A servo motor's encoder board has to be held true to the shaft but kept from the heat of the aluminium bracket behind the motor. From that bracket's face, this part locates in a 46 H7 register 2.7 mm deep, on a 3 mm dowel at (31, 0) that stands 3 mm proud, with three M3 screws on a 62 circle at 90, 210 and 315°; it carries a 66 mm board with its underside at 13 mm, held by three 2.9 mm tapping screws on a 57 circle at 20, 150 and 265° and located by a 2.05 mm hole at 120° and a slot at 290° on that circle. An 18 mm shaft and a 42 mm disc at 9.5 to 10.5 mm turn inside it, a cover with a 75 mm register closes on it at 10 mm with M3 screws at (41, -23.5) and its quarter turns, and both joints need an IP67 seal; 40,000 a year.

PPS-GF40 conducts little heat and stays stiff when warm, and moulding forms the pillars, pegs and grooves in one shot. The spigot needs a closer fit than that, so it is turned to 45.96 h8, with at least 0.04 mm of play in the register.

The dowel runs in a slot 3.1 wide and 3.8 long, pointing at the axis. It fixes the angle and leaves centring to the spigot. Three bosses take the part's own screws, so the cover can come off without moving the board.

Three unevenly spaced pillars carry the board at 13 mm, and two 2 mm pegs locate it. The pillars start at radius 25, about 4 mm outside the disc. Ribs beside them guide the board and centre the cover. Each face has a groove 1.15 deep for a 1.5 mm O-ring, a squeeze of 23%. Pockets core out the lugs.

CAD program (CadQuery, mm):

```python
"""Encoder base. The bracket's face is at z = 117 (PAD_END), and z runs from there toward the cover."""

import math
import cadquery as cq

CORD = 1.5
GROOVE_W = 2
GROOVE_DEEP = 1.15
ENCODER_RING_D = 80
PAD_END = 117
BASE_END = 127
COVER_PARTING = 129.5
BASE_D = 85
LUG_OUT, LUG_FAR, LUG_NEAR, LUG_SCREW, LUG_HOLE = 44.5, 27, 13, (41, -23.5), 3.4
GATE_MARK_AT, GATE_MARK_D = (39, 121.5), 2.5
BASE_REGISTER = 46
BASE_PLAY = 0.04
BASE_SPIGOT = 2.2
BASE_BORE = 77
BASE_FLOOR = 2
COVER_REGISTER = 75
BASE_PCD = 62
BASE_SCREW_ANGLES = (90, 210, 315)
BASE_BOSS_H = 4.5
BASE_PIN_D = 3
LUG_POCKETS = [((40.9, -17.6), 4.4), ((36.6, -24.4), 2.6)]  # they core out the base's lugs
TAIL_D = 18
PIN_PLAY = 0.1
BOARD_T = 1.6
SENSOR_BOARD_D = 66
SENSOR_BOARD_AT = 130
PILLAR_PCD = 57
PILLAR_D = 6.5
PILLAR_ANGLES = (20, 150, 265)
PEG_D = 2
PEG_ANGLES = (120, 290)


def polar(radius, angle):
    return radius * math.cos(math.radians(angle)), radius * math.sin(math.radians(angle))


def spun(point, angle):
    return polar(math.hypot(*point), math.degrees(math.atan2(point[1], point[0])) + angle)


LUG_SCREWS = [spun(LUG_SCREW, 90 * k) for k in range(4)]
BASE_SCREWS, BASE_PIN_AT = [polar(BASE_PCD / 2, angle) for angle in BASE_SCREW_ANGLES], (BASE_PCD / 2, 0)
PILLARS, PEGS = ([polar(PILLAR_PCD / 2, angle) for angle in angles] for angles in (PILLAR_ANGLES, PEG_ANGLES))


def turned(corners):
    """A solid from corners (radius, height), revolved about Z."""
    return cq.Workplane("XZ").polyline(corners).close().revolve(360, (0, 0, 0), (0, 1, 0))


def discs(points, diameter, plane):
    return cq.Workplane(plane).pushPoints(points).circle(diameter / 2)


def level(z):
    return cq.Plane((0, 0, z), (1, 0, 0), (0, 0, 1))


def under(z):
    """The plane at z, looking down toward the bracket. Its y runs the other way."""
    return cq.Plane((0, 0, z), (1, 0, 0), (0, 0, -1))


def flipped(points):
    return [(x, -y) for x, y in points]


def lugged_outline(z, inset=0):
    """The ring with four lugs, on the rear bracket, the encoder base and the cover.

    All corners and roots have a radius of 1.5; inset draws the whole outline in.
    """
    r = 1.5
    root = BASE_D / 2 + r  # the root fillets are centred on this radius
    slope = LUG_OUT - LUG_NEAR  # x + y along the lug's sloping side
    far = -math.degrees(math.asin((LUG_FAR + r) / root))
    near = 45 - math.degrees(math.acos((slope + r * math.sqrt(2)) / (root * math.sqrt(2))))
    arcs = [  # centre, radius, start angle, end angle
        (polar(root, far), r + inset, far + 180, 90),
        ((LUG_OUT - r, -LUG_FAR + r), r - inset, -90, 0),
        ((LUG_OUT - r, slope - r * math.sqrt(2) - LUG_OUT + r), r - inset, 0, 45),
        (polar(root, near), r + inset, 225, near + 180),
        ((0, 0), BASE_D / 2 - inset, near, far + 90),
    ]
    path = cq.Workplane(level(z)).moveTo(*polar(BASE_D / 2 - inset, far))
    for k in range(4):
        for i, ((x, y), radius, start, end) in enumerate(arcs):
            offsets = [polar(radius, angle) for angle in (start, (start + end) / 2, end)]
            first, middle, last = [spun((x + dx, y + dy), 90 * k) for dx, dy in offsets]
            if i in (1, 2, 3):  # straight sides of the lug
                path = path.lineTo(*first)
            path = path.threePointArc(middle, last)
    return path.close().val()


def drafted(start, end, angle):
    """The lugged outline at z = start, drawn out to z = end with draft."""
    inset = (end - start) * math.tan(math.radians(angle))
    return cq.Workplane(obj=cq.Solid.makeLoft([lugged_outline(start), lugged_outline(end, inset)], True))


def encoder_base_moulding():
    floor, spigot, ring = PAD_END + BASE_FLOOR, BASE_REGISTER / 2 + 0.25, ENCODER_RING_D / 2 + CORD / 2 - 0.15
    board, cover = SENSOR_BOARD_D / 2 + 0.25, COVER_REGISTER / 2 - 0.2
    base = drafted(PAD_END, BASE_END, 0.6)
    # a round mark on two of the lugs
    mark = (
        cq.Workplane("XZ", origin=(GATE_MARK_AT[0], -LUG_FAR, GATE_MARK_AT[1]))
        .circle(GATE_MARK_D / 2)
        .extrude(0.2, both=True)
    )
    for angle in (90, 270):
        base = base.cut(mark.rotate((0, 0, 0), (0, 0, 1), angle))
    # Floor, spigot and O-ring grooves
    bore = turned([
        (0, BASE_END), (BASE_BORE / 2, BASE_END), (BASE_BORE / 2 - 0.2, floor),
        (TAIL_D / 2 + 1.1, floor), (TAIL_D / 2 + 1, PAD_END), (0, PAD_END),
    ])
    base = base.cut(bore.edges(cq.selectors.RadiusNthSelector(-2)).fillet(1))
    base = base.union(turned([
        (spigot, PAD_END), (spigot - 0.05, PAD_END - BASE_SPIGOT),
        (spigot - 1.9, PAD_END - BASE_SPIGOT), (spigot - 2, PAD_END),
    ]))
    for face, way in ((PAD_END, 1), (BASE_END, -1)):
        base = base.cut(turned([
            (ring - GROOVE_W / 2 - 0.04, face), (ring + GROOVE_W / 2 + 0.04, face),
            (ring + GROOVE_W / 2, face + way * GROOVE_DEEP), (ring - GROOVE_W / 2, face + way * GROOVE_DEEP),
        ]))
    # Bosses for its own three screws, and a slot for the dowel
    base = base.union(discs(BASE_SCREWS, 7, level(floor - 0.5)).extrude(BASE_BOSS_H - BASE_FLOOR + 0.5, taper=1))
    base = base.cut(discs(flipped(BASE_SCREWS), LUG_HOLE + 0.1, under(PAD_END + BASE_BOSS_H)).extrude(BASE_BOSS_H, taper=0.6))
    base = base.cut(
        cq.Workplane(level(PAD_END))
        .center(*BASE_PIN_AT)
        .slot2D(BASE_PIN_D + 0.8, BASE_PIN_D + PIN_PLAY)
        .extrude(BASE_FLOOR)
    )
    # Two pegs place the board
    base = base.union(discs(PEGS, 3.6, level(floor - 0.5)).extrude(SENSOR_BOARD_AT - floor, taper=1))
    base = base.union(
        discs(PEGS, PEG_D, level(SENSOR_BOARD_AT - 0.5)).extrude(BOARD_T + 1.2).faces(">Z").edges().chamfer(0.4)
    )
    # Three unevenly spaced pillars carry it; their ribs guide it onto the pegs, and centre the cover
    for angle in PILLAR_ANGLES:
        for inner, outer, top in (
            (PILLAR_PCD / 2 + 2, BASE_BORE / 2 + 0.6, BASE_END - 1.5),
            (board - 0.2, cover + 0.15, COVER_PARTING - 0.5),
            (board - 0.2, board + 2, SENSOR_BOARD_AT + 1.2),
        ):
            rib = (
                cq.Workplane(level(floor - 0.5))
                .center((inner + outer) / 2, 0)
                .rect(outer - inner, 2)
                .extrude(top - floor + 0.5, taper=1)
            )
            base = base.union(rib.rotate((0, 0, 0), (0, 0, 1), angle))
    base = base.union(discs(PILLARS, PILLAR_D, level(floor - 0.5)).extrude(SENSOR_BOARD_AT - floor + 0.5, taper=1))
    base = base.cut(discs(flipped(PILLARS), 2.5, under(SENSOR_BOARD_AT)).extrude(SENSOR_BOARD_AT - floor - 0.5, taper=0.6))
    base = base.cut(discs(flipped(LUG_SCREWS), LUG_HOLE + 0.2, under(BASE_END)).extrude(BASE_END - PAD_END, taper=0.6))
    for point, diameter in LUG_POCKETS:
        pockets = [spun(point, 90 * k) for k in range(4)]
        base = base.cut(discs(flipped(pockets), diameter, under(BASE_END)).extrude(BASE_END - floor, taper=0.6))
    return base


def base_spigot_cut():
    """The spigot that centres the encoder is turned after moulding"""
    r, tip = (BASE_REGISTER - BASE_PLAY) / 2, PAD_END - BASE_SPIGOT
    return [(r - 0.7, tip - 0.2), (r, tip + 0.5), (r, PAD_END), (r + 1.5, PAD_END)]


cut = base_spigot_cut()
result = encoder_base_moulding().cut(turned([*cut, (cut[-1][0], cut[0][1])]))
```
